- Axle of a caster roller on a robotic lawn mower; the roller turns on it, and it stays still in the fork.
- Fork: two plastic cheeks, about 4 mm thick, outer faces 57.5 mm apart at the holes and leaning 1° each, with 7.92 mm holes in line.
- Roller: two plastic bushes of 8 mm bore, their middles 19.4 mm either side of centre.
- Load: 53 N across the pin, shared by the bushes.
- Goes in from one side by hand press, and must not work its way out.
- Wet grass and grit all season; no greasing.
- 40,000 a year.

Strength is not the issue. Each bush brings 27 N about 7.5 mm from the middle of its cheek: 27 x 7.5 / 49.5 mm³ = 4 MPa. The bushes set the diameter, so the pin is 7.96 mm, free in the 8 mm bores and tight in the 7.92 mm holes.

Stainless 304 does not rust against the bushes. At this volume the pin is headed from wire, which wastes almost nothing, and its details are rolled.

A 12 mm head, 2 mm thick, stops against one cheek. The tight holes keep the pin from turning, so the wear stays in the cheap bushes. Past the other cheek a 7 mm groove takes a standard snap clip. The far end tapers over its last millimetre to find the second hole.

The part in CadQuery (millimetres):

```python
"""Roller pin. Its head bears on z = 0."""

import cadquery as cq

CLIP = (7, 14, 0.9)  # DIN 6799: groove, outside, thickness
ROLLER_PIN_D = 7.96
PIN_HEAD = (12, 2)
PIN_Y = 28.9

r, (head, thick), (groove, _, clip) = ROLLER_PIN_D / 2, PIN_HEAD, CLIP
grip = -2 * PIN_Y - 0.1

pin = (
    cq.Workplane("XZ")
    .moveTo(0, thick)
    .lineTo(head / 2 - 0.5, thick)
    .tangentArcPoint((head / 2, thick - 0.5), relative=False)
    .lineTo(head / 2, 0)
    .lineTo(r, 0)
    .lineTo(r, grip)
    .lineTo(groove / 2, grip)
    .lineTo(groove / 2, grip - clip - 0.05)
    .lineTo(r, grip - clip - 0.05)
    .lineTo(r, grip - 2.2)
    .lineTo(r - 0.8, grip - 3.2)
    .lineTo(0, grip - 3.2)
    .close()
    .revolve(360, (0, 0), (0, 1))
)

result = pin
```
